This cover closes the gear room of a small servo and guides its output. Datum: output axis at the seam, x lengthwise, z up, mm.

- Seats on a 24×16 housing centred at x -4. Its lips stand 0.6 high, just inside a 21.8×12 outline.
- Output gear: Ø9.44 from z 4.6 to 7.6, shoulder Ø5.8 up to z 8.34, then a Ø4.8 journal. It needs 0.16 of float.
- The gear's lug, 32.7° wide, reaches radius 4.72 and z 8.34. At mid travel it points to -9.6°. Stop it at ±140°, against 0.1 N m from the motor and up to 0.4 by hand.
- Pin Ø1 at (-5.92, 1), tip at z 8.8. On it: a Ø9.72 wheel from z 1.3 to 4.35, then a Ø4.2 pinion to z 7.64.
- Four 1.2 thread-forming screws at x 6.3 and -14.3, y ±6.3, tips at z 3.2.
- Nothing fixed above z 9.6.
- 30 N upward pull on the gear.
- 200,000 a year.

Only the output gear and the pinion need the full height, so the roof stays at z 6.4 and a Ø12 boss with a Ø6.5 lobe rises over those two. ABS is moulded with walls of about 1.1 and 0.6° of draft.

The core forms the journal's Ø4.86 bore, the pin's Ø1.02 socket and the stop together, so they stay in line. The bore's inner face, at z 8.5, gives the shoulder its 0.16 of float and takes the pull over a 6.3 mm² ring.

The stop is a 47.3° block facing the pin: 360 - 280 - 32.7. It hangs down to z 7.8, so it overlaps the lug by 0.54 and bears about 0.21 N m: enough for the motor's 0.1, but short of a hand's 0.4. The cover alone can't cure this, as the block already ends 0.2 above the gear's teeth, and the float takes 0.16 of that.

A hand can break this stop, so the cover mustn't be made as drawn. The lead engineer is asked to have the gears and the cover changed together first. The gear's teeth and the pinion would end 0.6 lower, at z 7.0 and 7.04, with the lug as high as now. The block and the socket's boss could then hang down to z 7.2, by OUTPUT_FACE = 2.4 in the model, and the overlap of 1.14 would bear 0.21 × 1.14 / 0.54 = 0.44 N m. The gear's teeth, 2.4 wide instead of 3.0, would carry a quarter more stress. Over the present gears such a cover wouldn't close.

The Ø9.72 wheel sits 1 mm off centre and would come too near one side wall, so a scoop gives it 0.2 of room. The screws cut into Ø1.0 holes 4 deep, in corner posts.

The model, in build123d:

```python
"""Top cover, drawn in its place on the servo: the origin is the middle of the servo's underside, and the brief's datum lies at x 4, y 0, z 19.2."""

import math
from build123d import *

GRID, BRICK = 8.0, 9.6
AXLE_D = 4.8
BODY_L = 3 * GRID
BODY_W = 2 * GRID
HIGH_SEAM = 2 * BRICK
BOSS_TOP = 3 * BRICK
ROOF = 25.6
PANEL_DEEP, RAIL, RIB_W, RIB_X, RIB_R = 0.9, 1.2, 1.0, GRID / 2, 0.35
RAMP_L, RAMP_R, SEAM_LINE, ROOF_STEP = 1.7, 2.2, 0.1, 0.1
EDGE_R = 0.4
EAR_EDGE_R = 0.2
BOSS_D, LOBE_D = 12.0, 6.5
LABEL_X, LABEL_L, LABEL_W, LABEL_DEEP = -8.0, 5.5, 14.0, 0.15
DIMPLE_AT, DIMPLE_R, DIMPLE_DEEP = (-2.8, -4.8), 2.0, 0.3
TICK_FROM, TICK_W, TICK_DEEP = 2.9, 0.3, 0.15
DRAFT = 0.6
WALL = 1.1
BOSS_WALL = 1.0
INSIDE_R = 0.25
DECK_TOP = 17.9
PANEL_Y = BODY_W / 2 - PANEL_DEEP
ROOM_L, ROOM_W = BODY_L - 2 * WALL, 2 * (PANEL_Y - WALL)
CEILING = ROOF - WALL - LABEL_DEEP
BOSS_CEILING = BOSS_TOP - WALL
SCREW_X = 10.3
SCREW_Y = 6.3
SCREW_CLEAR = 1.4
PILOT_D = 1.0
PILOT_DEEP = 4.0
TOP_POST_D = 3.0
SCREW_PLACES = [(i * SCREW_X, j * SCREW_Y) for i in (-1, 1) for j in (-1, 1)]
MESH_1 = (9, 39, 0.2, 1.2)
MESH_3 = (9, 31, 0.3, 1.1)
MESH_4 = (8, 22, 0.4, 1.2)
SHIFT = 0.4
MOTOR_CENTRES, PIN_CENTRES = ((pinion + wheel) * module / 2 for pinion, wheel, module, _ in (MESH_1, MESH_4))
OUTPUT_AT, PIN_Y = (GRID / 2, 0.0), 1.0
PIN_AT = (OUTPUT_AT[0] - math.sqrt(PIN_CENTRES**2 - PIN_Y**2), PIN_Y)
JOURNAL_PLAY = 0.06
SOCKET_PLAY = 0.02
FILM, END_PLAY = 0.02, 0.16  # grease under each gear, and the float over each stack
PASSING, ROOM = 0.25, 0.2  # between wheels that pass each other; round other parts
BORE_LEAD_IN = 0.1
PIN_D, PIN_L, PIN_Z, PIN_BOSS_D = 1.0, 11.2, 16.8, 2.4  # a blind hole at each end traps the pin
GEAR_1_FACE, GEAR_2_FACE, OUTPUT_FACE = 0.8, 1.1, 3.0
CLUTCH_FLOOR = 0.8
SPRING_H = 2.2
SPRING_PLAY = 0.05
CLUTCH_H = CLUTCH_FLOOR + SPRING_H + SPRING_PLAY
GEAR_1_Z = DECK_TOP + ROOM
GEAR_2_Z = GEAR_1_Z + GEAR_1_FACE + PASSING
CLUTCH_Z = GEAR_2_Z + GEAR_2_FACE + PASSING
OUTPUT_Z = CLUTCH_Z + CLUTCH_H + PASSING
PIN_BOSS_Z = OUTPUT_Z + OUTPUT_FACE + END_PLAY + 2 * FILM
SHOULDER_D = 5.8
TRAVEL, OVERRUN = 270, 5
LUG_WAY = -math.degrees(math.asin(PIN_Y / PIN_CENTRES))  # opposite the pin, where the teeth never mesh
LUG_ANGLE = 2 * 360 / MESH_4[1]
STOP_ANGLE = 360 - TRAVEL - 2 * OVERRUN - LUG_ANGLE
BOTTOM = (Align.CENTER, Align.CENTER, Align.MIN)
TOP = (Align.CENTER, Align.CENTER, Align.MAX)


def lean(height):
    """How far a drafted wall moves over this height."""
    return height * math.tan(math.radians(DRAFT))


def level(z):
    return Plane.XY.offset(z)


def sector(inner, outer, way, angle):
    """Part of a ring, so many degrees wide about this direction."""
    with BuildSketch() as part:
        with BuildLine():
            arcs = [CenterArc((0, 0), radius, way - angle / 2, angle) for radius in (inner, outer)]
            for end in (0, 1):
                Line(arcs[0] @ end, arcs[1] @ end)
        make_face()
    return part.sketch


def wheel_tip(mesh):
    return mesh[2] * (mesh[1] / 2 + mesh[3] - SHIFT)


def case_block(length, seam, far):
    """A block of the case's width whose ends lean in from the seam."""
    half, narrow = length / 2, length / 2 - lean(abs(far - seam))
    with BuildPart() as block:
        with BuildSketch(Plane.XZ):
            with BuildLine():
                Polyline((-half, seam), (half, seam), (narrow, far), (-narrow, far), close=True)
            make_face()
        extrude(amount=BODY_W / 2, both=True)
    return block.part


def room(seam, far, post):
    """The inside of a case part, drafted from its seam, between the four screw posts."""
    deep, mouth = abs(far - seam), Plane((0, 0, seam), z_dir=(0, 0, far - seam), x_dir=(1, 0, 0))
    with BuildPart() as inside:
        with BuildSketch(mouth):
            Rectangle(ROOM_L, ROOM_W)
        extrude(amount=deep, taper=DRAFT)
        with Locations(mouth), Locations(*SCREW_PLACES):
            Cone(post / 2, post / 2 + lean(deep), deep, align=BOTTOM, mode=Mode.SUBTRACT)
        fillet(inside.edges().filter_by(lambda e: abs(e.center().Z - seam) > 0.01), INSIDE_R)
    return inside.part


def panels(low, high):
    """The sunk field of both long faces, which ramps up onto the corner posts."""
    # The rear field mirrors the front one
    edge, face = BODY_L / 2 - RAIL, BODY_W / 2
    with BuildPart() as fields:
        with BuildSketch(level(low)):
            with BuildLine():
                Line((RAMP_L - edge, PANEL_Y), (edge - RAMP_L, PANEL_Y))
                RadiusArc((edge - RAMP_L, PANEL_Y), (edge, face), RAMP_R)
                Polyline((edge, face), (edge, face + 1), (-edge, face + 1), (-edge, face))
                RadiusArc((-edge, face), (RAMP_L - edge, PANEL_Y), RAMP_R)
            make_face()
            mirror(about=Plane.XZ)
        extrude(amount=high - low)
    return fields.part


def ribs(seam, rail):
    """Two upright ribs on each long face, from a rail to the seam, where they are rounded off."""
    with BuildPart() as rib:
        with Locations((RIB_X, BODY_W / 2 - PANEL_DEEP / 2, (seam + rail) / 2)):
            Box(RIB_W, PANEL_DEEP, abs(rail - seam))
        crest = rib.faces().sort_by(Axis.Y)[-1].edges()
        fillet(crest.filter_by(lambda e: abs(e.center().Z - rail) > 0.01), RIB_R)
        mirror(about=Plane.YZ)
        mirror(about=Plane.XZ)
    return rib.part


def seam_lines(z, align):
    """The fine groove that shows a seam across the sunk field of both long faces."""
    with BuildPart() as lines:
        with Locations((0, 0, z)), GridLocations(0, 2 * PANEL_Y, 1, 2):
            Box(BODY_L - 2 * (RAIL + RAMP_L), 2 * SEAM_LINE, SEAM_LINE, align=align)
    return lines.part


def boss_outline(inset):
    """The round boss over the output gear with its lobe over the gear pin."""
    with BuildSketch() as outline:
        with Locations(Location(OUTPUT_AT, 180)):
            Circle(BOSS_D / 2 - inset)
        with Locations(PIN_AT):
            Circle(LOBE_D / 2 - inset)
        fillet(outline.vertices().filter_by_position(Axis.X, PIN_AT[0], OUTPUT_AT[0]), EAR_EDGE_R)
    return outline.sketch


with BuildPart() as cover:
    add(case_block(BODY_L, HIGH_SEAM, ROOF - EDGE_R))
    fillet(cover.edges().filter_by(lambda e: HIGH_SEAM + 0.01 < e.center().Z < ROOF - RAIL), EDGE_R)
    # The roof's rounded edge stands back from the walls by a fine step
    with BuildSketch(level(ROOF - EDGE_R)):
        RectangleRounded(BODY_L - 2 * (lean(ROOF - EDGE_R - HIGH_SEAM) + ROOF_STEP), BODY_W - 2 * ROOF_STEP, EDGE_R)
    extrude(amount=EDGE_R)
    fillet(cover.edges().group_by(Axis.Z)[-1], EDGE_R - ROOF_STEP)
    add(panels(HIGH_SEAM, ROOF - RAIL), mode=Mode.SUBTRACT)
    add(seam_lines(HIGH_SEAM, BOTTOM), mode=Mode.SUBTRACT)
    add(ribs(HIGH_SEAM, ROOF - RAIL))
    extrude(level(ROOF) * boss_outline(0), amount=BOSS_TOP - ROOF, taper=DRAFT)
    fillet(cover.faces().sort_by(Axis.Z)[-1].edges(), EDGE_R)
    # Name panel, gate dimple and the three index ticks
    with Locations((LABEL_X, 0, ROOF)):
        Box(LABEL_L, LABEL_W, LABEL_DEEP, align=TOP, mode=Mode.SUBTRACT)
    with Locations((*DIMPLE_AT, ROOF + DIMPLE_R - DIMPLE_DEEP)):
        Sphere(DIMPLE_R, rotation=(90, 0, 0), mode=Mode.SUBTRACT)
    with Locations((*OUTPUT_AT, BOSS_TOP)), PolarLocations(TICK_FROM, 3, -90, 270):
        Box(BOSS_D / 2, TICK_W, TICK_DEEP, align=(Align.MIN, Align.CENTER, Align.MAX), mode=Mode.SUBTRACT)
    # Gear room with a scoop for the clutch wheel, the end stop and the socket for the pin's tip
    add(room(HIGH_SEAM, CEILING, TOP_POST_D), mode=Mode.SUBTRACT)
    extrude(level(CEILING) * boss_outline(BOSS_WALL), amount=BOSS_CEILING - CEILING, taper=DRAFT, mode=Mode.SUBTRACT)
    with Locations((*PIN_AT, HIGH_SEAM)):
        sweep_r = wheel_tip(MESH_3) + ROOM
        Cone(sweep_r + lean(CEILING - HIGH_SEAM), sweep_r, CEILING - HIGH_SEAM, align=BOTTOM, mode=Mode.SUBTRACT)
    with BuildSketch(level(PIN_BOSS_Z)):
        with Locations(OUTPUT_AT):
            add(sector(SHOULDER_D / 2 + 2 * JOURNAL_PLAY, (BOSS_D - BOSS_WALL) / 2, LUG_WAY + 180, STOP_ANGLE))
        with Locations(PIN_AT):
            Circle(PIN_BOSS_D / 2)
    extrude(amount=BOSS_CEILING - PIN_BOSS_Z)
    with Locations(Plane((*PIN_AT, PIN_BOSS_Z), z_dir=(0, 0, -1))):
        CounterSinkHole((PIN_D + SOCKET_PLAY) / 2, PIN_D / 2 + 1.5 * BORE_LEAD_IN, PIN_Z + PIN_L + END_PLAY - PIN_BOSS_Z, 90)
    # Output bearing and the screws' pilot holes
    with Locations(Plane((*OUTPUT_AT, BOSS_CEILING), z_dir=(0, 0, -1))):
        CounterSinkHole((AXLE_D + JOURNAL_PLAY) / 2, (AXLE_D + JOURNAL_PLAY) / 2 + BORE_LEAD_IN, WALL, 90)
    with Locations(*[Plane((x, y, HIGH_SEAM), z_dir=(0, 0, -1)) for x, y in SCREW_PLACES]):
        CounterSinkHole(PILOT_D / 2, SCREW_CLEAR / 2, PILOT_DEEP, 90)

result = cover.part
```
